In the 20:1 gearhead of a vehicle's drive wheel, this countershaft takes torque from a pressed-on gear and passes it to the output gear at 2:1, with 21 N m at peak and 300 rpm, in grease and in both directions. From the housing's inner floor as zero, closed needle bearings of 12 mm bore and 10 mm length, with bottoms 0.5 mm thick and without inner rings, open 0.2 mm behind the faces at 0 and 30 mm and reach outward; a 12 × 18 × 0.5 mm thrust washer lies inside each, and 0.2 mm of end play must remain. The output gear has 34 teeth of module 1.25 from 1 to 17 mm, 31.875 mm away, and the driving gear, 11 mm wide with a 14 mm bore and a 5 × 5 × 10 mm key, sits from 18 to 29 mm; 300 a year.

A ratio of 2:1 against 34 teeth gives 17 teeth, which at module 1.25 fit the 31.875 mm centre distance without profile shift. I cut the pinion on the shaft itself, so this joint needs no key.

The needles run directly on the journals, so these must be hard and ground: 16MnCr5, turned, hobbed, case-hardened, then ground to 12 mm. The journals stop 0.7 mm short of the cups' bottoms.

The pinion is 17.5 mm long and overlaps its partner at both ends. Its root diameter is 18.1 mm, so the hob runs out freely over the smaller seats, and the 18 mm thrust washer finds a full ring to bear on. At peak the tooth force is 21 / 0.010625 = 1976 N.

The gear seat is ground 0.03 mm over 14 mm for a press fit and has a closed keyway. The pinion's end is the gear's stop. At the far end, a 1 mm step bears on the second washer. No grinding wheel leaves a sharp corner between journal and shoulder: a 0.2 mm radius there would hold each washer, with its 12.05 mm bore, about 0.1 mm off its shoulder and use up the whole end play. So each journal has a groove right at its shoulder, 1 mm wide and 0.2 mm deep, turned before hardening. It reaches at most 0.3 mm into the cup, short of the needles. Over it a washer can sit up to 0.23 mm off centre, and still bears on its shoulder all round.

The part in FreeCAD (millimetres):

```python
"""Second shaft. z = 0 is its front end, 9 mm outside the housing's inner floor, and z runs toward the driving gear.

The y values below run the same way, with that floor at y = 39.
"""

import math

import FreeCAD as App
import Part
from FreeCAD import Vector

EDGE = 0.3  # broken edge of small steel pieces
H6 = -0.005
PRESS = 0.03  # a shaft over the hub that is pressed on it
END_PLAY = 0.2  # of a countershaft between its two seats
KEY_DEPTH = {4: (2.5, 1.8), 5: (3, 2.3), 6: (3.5, 2.8)}  # DIN 6885: in the shaft, in the hub
BK1210 = (12, 16, 10)
CARRIER_W = 54
CASE_Y = CARRIER_W / 2
FLOOR = 12
PLATE_SEAT = 42
FLOOR_Y = CASE_Y + FLOOR
PLATE_Y = CASE_Y + PLATE_SEAT
PRESSURE_ANGLE, BACKLASH = 20, 0.05
SECOND_WHEEL = dict(module=1, teeth=42, shift=-0.3, y=57, width=11)
SECOND_PINION = dict(module=1.25, teeth=17, shift=0, y=39.5, width=17.5)
SECOND_BORE = 14
SECOND_KEY = (5, 10)
THRUST_WASHER = (12.05, 18, 0.5)  # DIN 988: needles take no end load
GRIND_GROOVE = (1, 0.2)  # width, depth: at each journal's shoulder, so that the washer lies flat on it


def polar(radius, angle):
    return (radius * math.cos(math.radians(angle)), radius * math.sin(math.radians(angle)))


def pitch_d(gear):
    return gear["module"] * gear["teeth"]


def tip_d(gear):
    return pitch_d(gear) + 2 * gear["module"] * (1 + gear["shift"])


def end_y(gear):
    return gear["y"] + gear["width"]


REAR_WASHER_Y = PLATE_Y - END_PLAY - THRUST_WASHER[2]
NEEDLE_JOURNAL = BK1210[2] - 1  # ends short of the cup's bottom
GRIND_GROOVE_D = BK1210[0] + H6 - 2 * GRIND_GROOVE[1]
SECOND_SHAFT = (FLOOR_Y - NEEDLE_JOURNAL, [
    (BK1210[0] + H6, SECOND_PINION["y"] - GRIND_GROOVE[0]), (GRIND_GROOVE_D, SECOND_PINION["y"]),
    (tip_d(SECOND_PINION), end_y(SECOND_PINION)), (SECOND_BORE + PRESS, REAR_WASHER_Y),
    (GRIND_GROOVE_D, REAR_WASHER_Y + GRIND_GROOVE[0]), (BK1210[0] + H6, PLATE_Y + NEEDLE_JOURNAL)])
SECOND_KEY_Y = SECOND_WHEEL["y"] + SECOND_WHEEL["width"] / 2


def shaft_steps(shaft):
    """A shaft's steps, measured from its own front end."""
    return [(d, y - shaft[0]) for d, y in shaft[1]]


def stepped(steps, edge=EDGE):
    """The (r, z) outline of a row of diameters from z = 0 on, with each outside corner chamfered."""
    points, start = [], 0
    sizes = [0, *(step[0] for step in steps), 0]
    for (d, end), before, after in zip(steps, sizes, sizes[2:]):
        r = d / 2
        points += [(r - edge, start), (r, start + edge)] if d - before > 2 * edge else [(r, start)]
        points += [(r, end - edge), (r - edge, end)] if d - after > 2 * edge else [(r, end)]
        start = end
    return points


def half_section(steps, edge=EDGE):
    """The face from which a stepped piece is revolved, on the -X side: its seam then falls in a tooth gap."""
    outline = stepped(steps, edge) + [(0, steps[-1][1]), (0, 0)]
    points = [Vector(-r, 0, z) for r, z in outline]
    return Part.Face(Part.makePolygon(points + points[:1]))


def key_floor(key, d):
    return d / 2 - KEY_DEPTH[key[0]][0]


def key_seat(key, d, z):
    """The face of a closed keyway on a shaft's +X side."""
    x, r = key_floor(key, d), key[0] / 2
    low, high = z - key[1] / 2 + r, z + key[1] / 2 - r
    return Part.Face(Part.Wire([
        Part.LineSegment(Vector(x, r, low), Vector(x, r, high)).toShape(),
        Part.Arc(Vector(x, r, high), Vector(x, 0, high + r), Vector(x, -r, high)).toShape(),
        Part.LineSegment(Vector(x, -r, high), Vector(x, -r, low)).toShape(),
        Part.Arc(Vector(x, -r, low), Vector(x, 0, low - r), Vector(x, r, low)).toShape(),
    ]))


def tooth_gaps(gear, z=0):
    """The gaps between a gear's involute teeth, as solids from z over its face width; a tooth stands on +X."""
    module, count = gear["module"], gear["teeth"]
    pitch, across = pitch_d(gear) / 2, math.radians(PRESSURE_ANGLE)
    base, root, over = pitch * math.cos(across), pitch - module * (1.25 - gear["shift"]), tip_d(gear) / 2 + 0.1

    def half_gap(r):
        angle = math.acos(min(base / r, 1))
        tooth = (math.pi / 2 + 2 * gear["shift"] * math.tan(across)) / count - BACKLASH / (2 * pitch)
        return math.degrees(math.pi / count - tooth - (math.tan(across) - across) + (math.tan(angle) - angle))

    def spline(points):
        curve = Part.BSplineCurve()
        curve.interpolate(points)
        return curve.toShape()

    def line(a, b):
        return Part.LineSegment(a, b).toShape()

    start = max(base, root + 0.3 * module)
    radii = [start + (over - start) * (k / 4) ** 1.5 for k in range(5)]
    flank = [Vector(*polar(r, half_gap(r)), z) for r in radii]
    other = [Vector(p.x, -p.y, z) for p in flank]
    foot = Vector(*polar(root, 0.6 * half_gap(start)), z)
    other_foot = Vector(foot.x, -foot.y, z)
    outside = Vector(over + 1, 0, z)
    gap = Part.Face(Part.Wire([
        spline(flank),
        line(flank[-1], outside),
        line(outside, other[-1]),
        spline(other),
        line(other[0], other_foot),
        line(other_foot, foot),
        line(foot, flank[0]),
    ]))
    cut = gap.extrude(Vector(0, 0, gear["width"]))
    return [cut.rotated(Vector(0, 0, 0), Vector(0, 0, 1), (k + 0.5) * 360 / count) for k in range(count)]


front = SECOND_SHAFT[0]
section, gaps = half_section(shaft_steps(SECOND_SHAFT)), tooth_gaps(SECOND_PINION, SECOND_PINION["y"] - front)
seat = key_seat(SECOND_KEY, SECOND_BORE, SECOND_KEY_Y - front)
shaft = section.revolve(Vector(0, 0, 0), Vector(0, 0, 1), 360)
shaft = shaft.cut(seat.extrude(Vector(SECOND_KEY[0], 0, 0)))
shaft = shaft.cut(gaps)

result = shaft
Part.show(result)
```
